An artificial leg hangs from a plastic socket. This part, inside the socket's closed end, passes the leg's load into the plastic. Heights count up from the socket's flat inner floor.

- Socket: 5 mm PETG. Its inner wall leans out 21 degrees from the axis, would meet the floor at a radius of 38.6 mm, and has a corner radius of 9 mm.
- Four 11.2 mm holes go through the floor on a 36 mm square.
- The leg's steel plate lies under the floor. Its four M6 screws, on the same square, reach 6 mm above the floor.
- PETG creeps, so the screws mustn't depend on squeezing it.
- Suction holds the socket on the limb, so its closed end must stay airtight.
- Load: a wearer of 136 kg, and 135 N m of bending.
- A foam pad covers the part. The pad's face is 14 mm high in the middle and 24 mm at the wall.
- 1,200 a year.

A flat plate would load the plastic floor in bending, so I make a cup that follows the cone to a height of 20 mm and is bonded to it, with 0.4 mm left for adhesive. The wall is 2 mm, the floor 6 mm.

Four bosses, 11 mm across and 5.5 mm high, reach through the socket's holes and stand proud of its outside. The steel plate then seats on metal, so that creep can't loosen the screws. Bosses of 5 mm wouldn't make that sure: 0.1 mm of adhesive under the cup's floor, or a socket floor 0.1 mm too thick, would leave them 0.1 mm short. Four screws at 6 kN press some 1,400 mm² of plastic with 17 MPa, which at 2 GPa closes only 0.04 mm of that, so the plate would clamp the plastic. I ask the socket's designer for a floor of 5.3 mm at most. That leaves 0.2 mm for adhesive, so the cup is pressed home while it sets, and a straightedge across the bosses shows that they stand proud.

The plate clears a 5 mm floor by some 0.4 mm, so the load goes through the bonded cone, some 4,100 mm² at a mean radius of 43 mm and 15 mm along the slope. The wearer's 1.3 kN put 0.3 MPa on it, and 135 N m add 135,000 / (π × 43² × 15) = 1.5 MPa, which a structural adhesive carries on PETG.

The screws reach 11 mm past the plate, all of it in M6 thread: 5.5 mm in the boss and 5.5 mm in the cup's floor. Over the 36 mm square, 135 N m pull each of two screws with 135 / 0.036 / 2 = 1.9 kN, which that thread in 6061-T6 carries easily.

The threads run right through into the socket, and a leak there could let the leg drop off the limb. So the adhesive also goes under the cup's floor and round the bosses, and the screws are put in with sealing compound.

The cup is turned from bar. The underside is then milled away round the bosses. A 32 mm opening in the floor saves mass and takes the pad's plug.

The part in CadQuery (millimetres):

```python
"""Anchor plate."""

import math
import cadquery as cq


def sin(degrees):
    return math.sin(math.radians(degrees))


def cos(degrees):
    return math.cos(math.radians(degrees))


def tan(degrees):
    return math.tan(math.radians(degrees))


HOLE_SQUARE = 36
SOCKET_WALL = 5
SOCKET_ROUND = 14
END_R = 42
END_TAPER = 21


def end_r(z, under=0):
    """The radius of the socket's conical end, that far under its outside."""
    return END_R + z * tan(END_TAPER) - under / cos(END_TAPER)


def bowl(floor, top, under, radius):
    """From a flat floor round a corner and up along that cone; heights count from the socket's inner floor."""
    r, run = end_r(SOCKET_WALL + floor, under), radius * tan(45 - END_TAPER / 2)
    return [(r - run, floor), (r + run * sin(END_TAPER), floor + run * cos(END_TAPER)), (end_r(SOCKET_WALL + top, under), top)]


ANCHOR_BORE, ANCHOR_FLOOR, ANCHOR_HEIGHT, ANCHOR_WALL, ANCHOR_CORNER, GLUE_LINE = 32, 6, 20, 2, 8, 0.4
BOSS_D, BOSS_HEIGHT = 11, 5.5  # they stand proud of a socket floor of up to 5.3 with its adhesive, so that the plate seats on metal
ANCHOR_BOWL = bowl(ANCHOR_FLOOR, ANCHOR_HEIGHT, SOCKET_WALL + GLUE_LINE + ANCHOR_WALL, ANCHOR_CORNER)
ANCHOR_OUT = bowl(0, ANCHOR_HEIGHT, SOCKET_WALL + GLUE_LINE, SOCKET_ROUND - SOCKET_WALL)

cup = (
    cq.Workplane("XZ")
    .moveTo(ANCHOR_BORE / 2, 0)
    .lineTo(*ANCHOR_OUT[0])
    .tangentArcPoint(ANCHOR_OUT[1], relative=False)
    .lineTo(*ANCHOR_OUT[2])
    .lineTo(*ANCHOR_BOWL[2])
    .lineTo(*ANCHOR_BOWL[1])
    .tangentArcPoint(ANCHOR_BOWL[0], relative=False)
    .lineTo(ANCHOR_BORE / 2, ANCHOR_FLOOR)
    .close()
    .revolve(360, (0, 0, 0), (0, 1, 0))
)

# four bosses on the underside
bosses = cq.Workplane("XY").rarray(HOLE_SQUARE, HOLE_SQUARE, 2, 2).circle(BOSS_D / 2).extrude(-BOSS_HEIGHT)
holes = cq.Workplane("XY").rarray(HOLE_SQUARE, HOLE_SQUARE, 2, 2).circle(3).extrude(ANCHOR_HEIGHT, both=True)

result = cup.union(bosses).cut(holes)
```
